Hold a serving robot's battery down, so that it neither rattles over floor strips nor leaves its place when the robot is laid over for transport.

- Datum: top of the deck, at the battery's centre.
- The battery weighs 4.3 kg, is 180 mm wide and 90 mm deep, and stands 90 mm above the deck.
- In front and behind it is held without this part: at its foot by the lips of its tray, and higher up by the deck's edge, 7 mm in front of it, and the cover's edge, 5 mm behind it.
- A foam pad, 3 mm thick when squeezed, lies on top of it.
- The deck has M5 threads 110 mm to the left and right.
- A cover round the battery leaves an opening 250 mm wide.
- The battery's carrying handle begins 20 mm behind the centre and must stay free.
- Load: the battery's own weight, 42 N, in any direction the part restrains.
- Indoors, 300 a year; removed whenever the battery is changed.

The battery needs holding from above and from both sides, with screws that can be reached from above. A hat-shaped strap does this in one piece. I laser-cut it from 2 mm DC01, which bends easily, make four bends, and zinc-plate it.

Inside it is 180.8 mm wide, so it slips over the battery with 0.4 mm a side. The crown's underside is 93 mm above the deck, which squeezes the foam to its 3 mm. The feet end 120 mm from the centre, inside the cover's opening.

At 30 mm wide the strap ends 5 mm short of the handle. Treated as a simple beam under an even 42 N, the crown carries 42 × 183/8 = 960 N mm. Over 20 mm³ that is 48 N/mm², well below yield. The feet have 6.6 mm holes for M5 screws, so small errors in the bends don't matter.

The part in build123d (millimetres):

```python
"""Battery strap."""

import math
from build123d import *

LEFT, RIGHT = SIDES = (1, -1)
CLEAR = {3: 3.4, 4: 4.5, 5: 5.5, 6: 6.6, 8: 9}  # clearance holes, ISO 273 medium
WALL = 3
PLINTH_TOP = 201
SHEET = 2
CHASSIS = 6
CHASSIS_Z = 110
DECK = 3
CHASSIS_TOP, DECK_Z = CHASSIS_Z + CHASSIS, PLINTH_TOP - WALL - DECK
BATTERY = (180, 90, 170)
BATTERY_Y = 150
BATTERY_PAD = 3
STRAP_BOLT, STRAP_WIDTH = 110, 30


def outline(points, radius=0):
    """A polygon with rounded corners."""
    face = Face(Wire.make_polygon(points))
    return face.fillet_2d(radius, face.vertices()) if radius else face


def folded(points, t, r=None):
    """The section of a sheet bent along its middle line, with an inside radius of r, or of one thickness."""
    points, r = [Vector(p) for p in points], r or t
    lefts = [Vector(0, 0, t / 2).cross((b - a).normalized()) for a, b in zip(points, points[1:])]
    shifts = [lefts[0], *((a + b) / (1 + 4 * a.dot(b) / t ** 2) for a, b in zip(lefts, lefts[1:])), lefts[-1]]
    face = outline([p + s for p, s in zip(points, shifts)] + [p - s for p, s in zip(points, shifts)][::-1])
    for p, s, a, b in zip(points[1:], shifts[1:], lefts, lefts[1:]):
        inward = s * math.copysign(1, a.cross(b).Z)
        for corner, radius in ((p + inward, r), (p - inward, r + t)):
            face = face.fillet_2d(radius, [face.vertices().sort_by_distance(corner)[0]])
    return face


STRAP_BOLTS = [(s * STRAP_BOLT, BATTERY_Y) for s in SIDES]
BATTERY_Z = CHASSIS_TOP + SHEET
STRAP_HEIGHT = BATTERY_Z + BATTERY[2] + BATTERY_PAD - DECK_Z - DECK

half = (BATTERY[0] + SHEET) / 2 + 0.4
side = [(half, STRAP_HEIGHT + SHEET / 2), (half, SHEET / 2), (STRAP_BOLT + 10, SHEET / 2)]
with BuildPart() as part:
    with BuildSketch(Plane.XZ):
        add(folded([(-x, z) for x, z in side[::-1]] + side, SHEET))
    extrude(amount=STRAP_WIDTH / 2, both=True)
    with Locations([(x, 0, SHEET) for x, _ in STRAP_BOLTS]):
        Hole(CLEAR[6] / 2, SHEET)

result = part.part
```
